A die spring, 48 mm outside and 26.2 mm inside, pushes with 3.1 kN when compressed to 95 mm between an aluminium waveguide housing above and a nut below, and a Ø22 stem runs through its middle; design the part that seats the spring, the same at both ends. The housing's flat underside has a Ø32 hole round the stem and three screw heads that begin 26.5 mm from the axis, while the nut bears on a face of only Ø30.7, and the stem's M22 thread for it begins 98 mm below the housing. A water joint sits just underneath, so expect drips; the yearly need is 40.

The spring must stay centred on the stem, and its force must get past a hole at one end and onto a small nut at the other. A flanged ring does both. It is turned from 304 bar, which needs no coating for the spring to wear through above a water joint.

The flange is Ø52, wider than the spring, and 0.5 mm clear of the screw heads. Against the housing it bears from Ø32 to Ø52, so the aluminium sees 3100 / 1319 = 2.4 MPa.

At the nut the spring's force acts about 3.2 mm outside the bearing face. With a 4 mm flange, that bends it with roughly 3100 × 3.2 / (π × 30.7 × 4² / 6) = 39 MPa. Two flanges and the spring take 103 mm, so the nut reaches full load with 5 mm of thread still above it.

A hub, Ø25.6 and 6 mm high, centres the spring. The Ø22.4 bore slides over the stem's thread.

The part in build123d (millimetres):

```python
"""Spring seat."""

from build123d import *

STEM_D = 22
SEAT_T = 4
ADD = Mode.ADD


def lathe(profile, mode=ADD, place=Location()):
    """Revolves a profile of (r, z), or (r, z, corner radius), about the place's z."""
    with BuildSketch() as sketch:
        Polygon(*[p[:2] for p in profile], align=None)
        for p in profile:
            if len(p) > 2:
                fillet(sketch.vertices().sort_by_distance((p[0], p[1], 0))[0], p[2])
    revolve(place * (Plane.XZ * sketch.sketch), Axis(place), mode=mode)


with BuildPart() as seat:
    lathe([(STEM_D / 2 + 0.2, 0), (26, 0), (26, SEAT_T), (12.8, SEAT_T), (12.8, SEAT_T + 6), (STEM_D / 2 + 0.2, SEAT_T + 6)])

result = seat.part
```
